We need a soft joint between the plinth of a record turntable and each of its four feet, to keep vibration from furniture and loudspeakers away from the stylus. That makes 80,000 a year.

Measure down from the plinth's flat underside. The foot has a round seat 36 mm across and 8.5 mm deep, with its floor at 20 mm and a 14 mm hole through the middle. A 4.2 mm screw goes up into the plinth inside a sleeve 6 mm across. The sleeve's 11 mm flange stops at 3.5 mm, and the screw's 8 mm head hangs down to 8 mm. The screw is driven before the foot goes on. The foot is then glued to the soft part, so that it stays on when the turntable is lifted.

The turntable weighs 4.9 kg. Foot and plinth, or foot and screw, must never touch.

A quarter of 4.9 kg is 12 N, a light load, so the part can be plain natural rubber, pressed from a weighed charge.

I make it a bell. The top is a 4 mm plate with a 6 mm hole for the sleeve. The flange stops at 3.5 mm, so tightening the screw squeezes the rubber by 0.5 mm and no more. From there a wall about 4.5 mm thick flares from 28 to 35.9 mm across, and its last 8.5 mm runs straight to fill the foot's seat. The foot's rim then stays 11.5 mm below the plinth, with only rubber between them.

Inside, the bell is 21 mm wide at the top and widens downward. Flange and screw head hang free, a driver reaches the screw, and the core pulls straight out of the mould. Stress at the top of the wall is 12 N/396 mm², about 0.03 MPa, so it should hardly creep.

The part in CadQuery (millimetres):

```python
"""Isolator. A rubber bell between plinth and foot."""

import cadquery as cq

UNDER = 28  # floor to the underside of the plinth
FOOT_H = 14.5
FOOT_SEAT = 8.5
FOOT_SEAT_D = 36
SOLE = 2


def turned(profile):
    """A round body from its (radius, z) outline."""
    return cq.Workplane("XZ").polyline(profile).close().revolve(360, (0, 0), (0, 1))


h, r = SOLE + FOOT_H - FOOT_SEAT - UNDER, FOOT_SEAT_D / 2 - 0.05
isolator = turned([(3, 0), (14, 0), (r, h + FOOT_SEAT), (r, h), (r - 4, h), (r - 4.5, h + FOOT_SEAT), (10.5, -4), (3, -4)])

result = isolator
```
